Floor of a six-rotor spraying drone's hub; 300 a year, in damp air. Datum: hub centre, top face, x along arm 1, y to the nose, mm.

Six arms, 60° apart, each rest on blocks at radius 110 and 180. Each block is 60 wide, with a 4 mm dowel on the arm's axis and M4 screws 25 either side. A second plate lies 54 above. Peak arm moment: 92 N m.

Legs bolt below at (±145.6, ±78), four M4 on a 26 square. Over each stands a tube, 44.45 outside, 42.65 inside, which the plate must locate.

M3 screws: (±46, ±24), (±145, 0), (0, ±168), (64, 106), (86, −11), (−86, 11).

Leads: two of 11.5, 22 apart, at (0, 58); 5 and 3 at (0, 122); 3.5 at (100, −52).

The shell's inside corners, leaving out a bulge at the tail: (±202, ±60), (±180, ±80), (±161, ±140), (±69, ±193).

The two plates take the arm's moment as a couple: 92 N m over 57 mm between their middles is 1.6 kN. Over the block's 60 mm width, less its three holes, a 3 mm plate sees 11 MPa, so phenolic laminate is enough, and it costs far less than carbon. A flat sheet with many holes suits the router, which cuts everything in one clamping.

The outline follows the shell's facets 5 to 10 mm inside them, except at the tail's bulge, with 8 mm corners. M4 screws get 4.5 mm holes and M3 screws 3.4 mm. The dowels get 4.1 mm, because they set where each arm points.

The two thick leads span 33.5 mm, so they pass one 42 mm hole. The thin ones have holes of 50 and 16 mm; a second 50 mm hole lies toward the tail.

Round each leg a groove 0.5 mm deep and 1.6 mm wide takes the tube's end. Its inner edge, 42.35 mm across, centres the tube by its bore with 0.3 mm of play.

CAD program (FreeCAD, mm):

```python
"""Lower plate; z = 0 is its underside, so the top face, the brief's datum, lies at z = 3."""

import math
import FreeCAD as App
import Part
from FreeCAD import Vector

ARMS = 6
ARM_Z = 650
ARM_STEP = 360 / ARMS
M3, M4, M5 = 3, 4, 5
CLEAR = {M3: 3.4, M4: 4.5, M5: 5.5}
PLATE_T, CLAMP_H = 3, 27
PLATE_QUARTER = [(196, 52), (174, 76), (155, 137), (66, 188)]
CLAMP_RS = (110, 180)
CLAMP_BOLT_Y = 25
DOWEL_HOLE = 4.1
FEED_AT = (0, 58)
FEED_D = 42
AERIAL_AT, AERIAL_D = (100, -52), 16
LIGHT_HOLE_D, LIGHT_HOLES = 50, [(0, 122), (0, -122)]
COLUMN_D, COLUMN_WALL = 44.45, 0.9  # over each leg, so that both plates take its moment
GROOVE_W, GROOVE_DEPTH, GROOVE_PLAY = 1.6, 0.5, 0.3  # locates a column by its bore on the lower plate
GROOVE_D = COLUMN_D - 2 * COLUMN_WALL - GROOVE_PLAY + GROOVE_W
BELLY_STAYS = [(145, 0), (-145, 0), (0, 168), (0, -168)]
HOSE_TEE_AT = [(75, 95, 90), (75, 0, -90), (-75, 0, 90)]  # x, y and turn under the belly: main, right, left
HOSE_TEE_LUG = 11
BOARD_HOLES = [(x, y) for x in (-46, 46) for y in (-24, 24)]
SKID_X = 329
FOAM_D = 40
SKID_Z = FOAM_D / 2
LEG_Y = 78
LEG_SPLAY = 17
LEG_TOP = (ARM_Z - CLAMP_H - PLATE_T - SKID_Z) / math.cos(math.radians(LEG_SPLAY))
LEG_TOP_X = SKID_X - LEG_TOP * math.sin(math.radians(LEG_SPLAY))
CUP_SCREWS = [(x, y) for x in (-13, 13) for y in (-13, 13)]


def sin(a):
    return math.sin(math.radians(a))


def cos(a):
    return math.cos(math.radians(a))


def spun(x, y, turn):
    """The point (x, y) turned about the origin."""
    return (x * cos(turn) - y * sin(turn), x * sin(turn) + y * cos(turn))


def ring(outside, bore, z0, z1):
    outer = Part.makeCylinder(outside / 2, z1 - z0, Vector(0, 0, z0))
    return outer.cut(Part.makeCylinder(bore / 2, z1 - z0, Vector(0, 0, z0)))


def both_sides(half):
    return half + [(-x, y) for x, y in reversed(half)]


CLAMP_BOLTS = [spun(r, s * CLAMP_BOLT_Y, k * ARM_STEP) for k in range(ARMS) for r in CLAMP_RS for s in (-1, 1)]
CORNERS = [(sx, sy) for sx in (1, -1) for sy in (-1, 1)]
LEG_SCREWS = [(sx * (LEG_TOP_X + x), sy * LEG_Y + y) for sx, sy in CORNERS for x, y in CUP_SCREWS]
TEE_LUGS = [(x, y, spun(HOSE_TEE_LUG, HOSE_TEE_LUG, turn)) for x, y, turn in HOSE_TEE_AT]
TEE_STAYS = [(x + lug[0], y + lug[1]) for x, y, lug in TEE_LUGS]
STAYS = BELLY_STAYS + TEE_STAYS
CLAMP_CENTRES = [(r * cos(k * ARM_STEP), r * sin(k * ARM_STEP)) for k in range(ARMS) for r in CLAMP_RS]
COLUMNS = [(sx * LEG_TOP_X, sy * LEG_Y) for sx, sy in CORNERS]
LOWER_HOLES = {CLEAR[M4]: CLAMP_BOLTS + LEG_SCREWS, CLEAR[M3]: STAYS + BOARD_HOLES, DOWEL_HOLE: CLAMP_CENTRES, FEED_D: [FEED_AT], AERIAL_D: [AERIAL_AT], LIGHT_HOLE_D: LIGHT_HOLES}


def hub_plate(holes):
    outline = both_sides([(x, -y) for x, y in reversed(PLATE_QUARTER)] + PLATE_QUARTER)
    points = [Vector(x, y, 0) for x, y in outline]
    plate = Part.Face(Part.makePolygon(points + points[:1])).extrude(Vector(0, 0, PLATE_T))
    plate = plate.makeFillet(8, [e for e in plate.Edges if e.BoundBox.ZLength > PLATE_T / 2])
    drills = [Part.makeCylinder(d / 2, PLATE_T + 2, Vector(x, y, -1)) for d, places in holes.items() for x, y in places]
    return plate.cut(drills)


groove = ring(GROOVE_D + GROOVE_W, GROOVE_D - GROOVE_W, PLATE_T - GROOVE_DEPTH, PLATE_T)
result = hub_plate(LOWER_HOLES).cut([groove.translated(Vector(x, y, 0)) for x, y in COLUMNS])
Part.show(result)
```
